At the tip of each leg of a driverless warehouse truck, a free-running load wheel turns on a fixed axle, and this part carries the axle's outer end. Take the wheel axis as datum, 70 mm above the floor. The axle is 24.98 mm in diameter. The leg offers a flat vertical face from 175 to 95 mm behind the axis, and from 7 mm below it to 81.9 above. A roof plate over the wheel meets the part with its top 81.9 mm up, from 95 mm behind to 56 ahead. A small keeper for the axle needs two M6 threads, 18 mm either side of the axis and 28 above it. A pallet may stand 81 mm ahead, and 25 mm must stay free over the floor. The part takes half the wheel's load, 7.5 kN upward. We need 240 a year, for dry indoor use.

The part is a cantilever: 7.5 kN acts 95 mm ahead of the leg's face. A flat plate on edge suits that, so it is laser-cut from 12.7 mm S355 and welded to the leg. Where it leaves the leg it is 88.9 mm deep, which gives 7,500 x 95 / 16,700 mm³ = 43 MPa.

The full 80 mm lap gives the welds their length. But the plate's edges lie flush with those of the leg's face, and square edges would leave no corner for a fillet along the lap. So the top and bottom edges are bevelled 8 mm at 45 degrees over these 80 mm, on the side that meets the leg, and the welds fill the grooves. The model shows the right-hand plate; the left-hand one has its bevels on the other side. Round the axle the plate drops to 30 mm below the axis, to put metal under the hole, and still clears the floor by 40 mm. The tip ends 70 mm ahead of the axis, 11 short of the pallet, and its lower corner is cut back.

The 25 mm axle hole is reamed after welding, in line with the one on the wheel's other side, since welding would pull finished holes out of line. The model shows it finished; the laser must cut it at 23 mm, which leaves 1 mm all round for boring and reaming. The axle presses on it with 7,500 / (25 x 12.7) = 24 MPa. The two M6 threads go straight into the plate, so one laser-cut blank serves left and right, and only the side of the bevels differs.

The model, in FreeCAD:

```python
"""Outer cheek, seen from the side: x runs ahead, y up from the floor, and the wheel axis is at (815, 70)."""

import math
import FreeCAD as App
import Part
from FreeCAD import Vector

T13 = 12.7
LEG_Z = 63
LEG_H = 88.9
LEG_END = 720
LEG_TIP = 885
LEG_TOP = LEG_Z + LEG_H
LOAD_D = 140
LOAD_Y = 815
LOAD_AXLE = 25
CHEEK_LAP = 80
WELD_BEVEL = 8
KEEPER_SCREWS = [(-18, 28), (18, 28)]


def outline(points):
    """A closed outline through (x, y) or (x, y, corner radius)."""
    corners = []
    for before, p, after in zip([points[-1], *points], points, [*points[1:], points[0]]):
        at = Vector(p[0], p[1], 0)
        if len(p) > 2:
            r = p[2]
            u = (Vector(before[0], before[1], 0) - at).normalize()
            v = (Vector(after[0], after[1], 0) - at).normalize()
            half = math.acos(max(-1, u.dot(v))) / 2
            middle = (u + v).normalize()
            corners.append([at + u * (r / math.tan(half)), at + middle * (r / math.sin(half) - r), at + v * (r / math.tan(half))])
        else:
            corners.append([at])
    edges = []
    for corner, following in zip(corners, [*corners[1:], corners[0]]):
        if len(corner) > 1:
            edges.append(Part.Arc(*corner).toShape())
        if (following[0] - corner[-1]).Length > 1e-6:
            edges.append(Part.LineSegment(corner[-1], following[0]).toShape())
    return Part.Face(Part.Wire(edges))


def holes(d, spots):
    return [Part.makeCylinder(d / 2, T13 + 2, Vector(x, y, -1)) for x, y in spots]


def moved(at, points):
    return [(at[0] + x, at[1] + y) for x, y in points]


start = LEG_END - CHEEK_LAP
keeper = True

cheek = outline([(start, LEG_Z), (LOAD_Y - 50, LEG_Z, 20), (LOAD_Y - 25, 40, 20), (LOAD_Y + 25, 40, 20), (LEG_TIP, 90, 15), (LEG_TIP, LEG_TOP, 12), (start, LEG_TOP)]).extrude(Vector(0, 0, T13))
cuts = holes(LOAD_AXLE, [(LOAD_Y, LOAD_D / 2)])
if keeper:
    cuts += holes(6, moved((LOAD_Y, LOAD_D / 2), KEEPER_SCREWS))

# on the side that meets the right leg; the left cheek has its bevels on the other side
for edge, way in ((LEG_Z, 1), (LEG_TOP, -1)):
    bevel = Part.makePolygon([
        Vector(start, edge, 0),
        Vector(start, edge + way * WELD_BEVEL, 0),
        Vector(start, edge, WELD_BEVEL),
        Vector(start, edge, 0),
    ])
    cuts.append(Part.Face(bevel).extrude(Vector(CHEEK_LAP, 0, 0)))

result = cheek.cut(cuts).removeSplitter()
Part.show(result)
```
